A cargo drone stands on four legs, which also carry its cargo ring. This leg joins an upright post to a skid further out.

Datum: floor z = 0, post axis x = 0, and x points outward in the leg's plane.
- Top: fits a 20.25 mm socket. A plug is welded into the end at z = 989; its M6 thread runs right through.
- Two 18 mm ring rails meet the post at z = 350, at 135 degrees to either side of +x.
- Foot: lands on a 20 mm skid tube whose axis is at x = 175.4, z = 10, running at 45 degrees to +x toward +y.
- One 18 mm cross bar meets the foot at z = 57, at 135 degrees toward +y.
- The rails and bar are closed tubes, joined by heat.
- Hard landing: 1.6 kN upward at the foot. Skid and bar stop the foot from spreading.
- Used outdoors. 80 a year.

The load acts 175 mm outside the post, which gives 282 N m. The tie at the foot and the ring above it balance that with a pair of side forces of 0.96 kN, and about 125 N m is left at the knee. A 20 mm tube with 2.5 mm wall has a section modulus of 537 mm³, so it sees 233 MPa. That is near the yield of 6061-T6, and a 2 mm wall would see 270 MPa, with nothing in hand.

One tube, bent twice at 55 mm radius, needs no joint at the knee, where the stress is highest. It is bent in the T4 temper, as the bends stretch its outside by 18%, which would crack T6. Both bends lie between z = 260 and z = 124, so rails and cross bar meet straight tube.

The foot is coped to the skid at 45 degrees for a close weld. Three 3 mm holes sit under the ends of the rails and the bar. Through them the closed tubes breathe into the leg, and out by the plug's open thread, so hot air doesn't blow out the last weld. After welding, the cage is aged, which brings the bends to T6. Powder coat follows.

The model, in FreeCAD:

```python
"""Left leg."""

import math
import FreeCAD as App
import Part
from FreeCAD import Vector

LEG_D = 20
LEG_WALL = 2.5
LEG_TOP, KNEE_Z, ANKLE_Z, CRANK, LEG_BEND = 992, 220, 165, 124, 55
LEG_PLUG_HEAD = 3
RAIL_Z, CROSS_Z, COPE_LAND = 350, 57, 4
WELD_VENT, BAR_ANGLE = 3, 135  # rails and cross bars leave a leg at this angle to its crank, and breathe into it while they are welded
SKID_Z = LEG_D / 2
LEG_PATH = [(0, LEG_TOP - LEG_PLUG_HEAD), (0, KNEE_Z), (CRANK * math.sqrt(2), ANKLE_Z), (CRANK * math.sqrt(2), SKID_Z + COPE_LAND)]


def bent_tube(corners, radius, wall_t):
    points = [Vector(x, 0, z) for x, z in corners]
    edges = []
    start = points[0]
    for before, corner, after in zip(points, points[1:], points[2:]):
        u = (before - corner).normalize()
        v = (after - corner).normalize()
        half = u.getAngle(v) / 2
        setback = radius / math.tan(half)
        arc_start = corner + u * setback
        arc_mid = corner + (u + v).normalize() * (radius / math.sin(half) - radius)
        arc_end = corner + v * setback
        edges.append(Part.makeLine(start, arc_start))
        edges.append(Part.Arc(arc_start, arc_mid, arc_end).toShape())
        start = arc_end
    edges.append(Part.makeLine(start, points[-1]))
    path = Part.Wire(edges)

    def rod(r):
        profile = Part.Wire([Part.makeCircle(r, points[0], points[1] - points[0])])
        return path.makePipeShell([profile], True, False)

    return rod(LEG_D / 2).cut(rod(LEG_D / 2 - wall_t))


def leg_vents(hand):
    """Under the ends of two rails and a cross bar: each lies on the leg's axis, with z out through the wall."""
    return [
        App.Placement(Vector(x, 0, z), App.Rotation(Vector(0, 0, 1), side * BAR_ANGLE) * App.Rotation(Vector(0, 1, 0), 90))
        for x, z, side in ((0, RAIL_Z, 1), (0, RAIL_Z, -1), (LEG_PATH[-1][0], CROSS_Z, hand))
    ]


hand = 1

leg = bent_tube(LEG_PATH, LEG_BEND, LEG_WALL)

cope_dir = App.Rotation(Vector(0, 0, 1), -45 * hand).multVec(Vector(0, 1, 0))
cope_mid = Vector(LEG_PATH[-1][0], 0, SKID_Z)
leg = leg.cut(Part.makeCylinder(LEG_D / 2, 3 * LEG_D, cope_mid - cope_dir * (1.5 * LEG_D), cope_dir))

for vent in leg_vents(hand):
    leg = leg.cut(Part.makeCylinder(WELD_VENT / 2, LEG_D).transformed(vent.toMatrix()))

result = leg
Part.show(result)
```
